A robot carriage runs along a welded steel tube on two profile rails. This part is the seat under the rail that steers the carriage; the other rail just follows. The rail is 23 mm wide and 2,930 mm long, with M6 screws every 60 mm, the first 25 mm from its end. It must lie flat and be held straight sideways along one edge.

The tube has a 6.35 mm wall and is straight to 0.3 mm after welding and straightening. The second rail and a rack have seats of their own, which must finish level with this one. Two guide blocks, 240 mm apart, can each lift the rail with about 4 kN. Oily air, constant running, 400 robots a year.

The tube is only straight to 0.3 mm, so the seat needs metal to take off after welding. I use 31.75 x 6.35 mm S235 flat bar, sawn to 2,930 mm and stitch-welded to the tube. Grinding it together with the other seats takes 0.45 mm and leaves 5.9 mm.

The 49 M6 threads go through both strip and tube wall, 12.2 mm in all. The wall alone would give about one diameter of thread against a lifting load.

For sideways straightness, nine holes for 4 mm pins stand every 360 mm, 13.5 mm from the rail's centre line. The rail is pushed against the pins and then screwed down. The strip is therefore offset: 19.75 mm wide on the pin side and 12 mm on the other.

The model, in FreeCAD:

```python
"""Master seat."""

import FreeCAD as App
import Part
from FreeCAD import Vector

PLATE_THIN = 6.35
RAIL_W = 23
RAIL_PITCH, RAIL_END = 60, 25
Z_RAIL_L = 2930
WELD_STOCK = 0.45
STRIP_T = PLATE_THIN - WELD_STOCK
FRONT, WIDTH = -12, 31.75  # front edge, from the rail's middle, and width
DATUM_PIN = 4
PIN_PRESS = 0.03


def drill(places, d, depth):
    return [Part.makeCylinder(d / 2, depth, Vector(x, y, -depth)) for x, y in places]


def rail_holes(length, end):
    return [(end + RAIL_PITCH * k, 0) for k in range(int((length - end) // RAIL_PITCH) + 1) if end + RAIL_PITCH * k < length - 10]


RAIL_PINS = [(x, (RAIL_W + DATUM_PIN) / 2) for x, _ in rail_holes(Z_RAIL_L, RAIL_END)[::6]]


def seat_strip(length, screws, pins):
    """Stitch-welded on the beam; its threads are tapped through both."""
    strip = Part.makeBox(length, WIDTH, STRIP_T, Vector(0, FRONT, -STRIP_T))
    holes = drill(screws, 6, STRIP_T) + drill(pins, DATUM_PIN - PIN_PRESS, STRIP_T)
    return strip.cut(holes)


result = seat_strip(Z_RAIL_L, rail_holes(Z_RAIL_L, RAIL_END), RAIL_PINS)
Part.show(result)
```
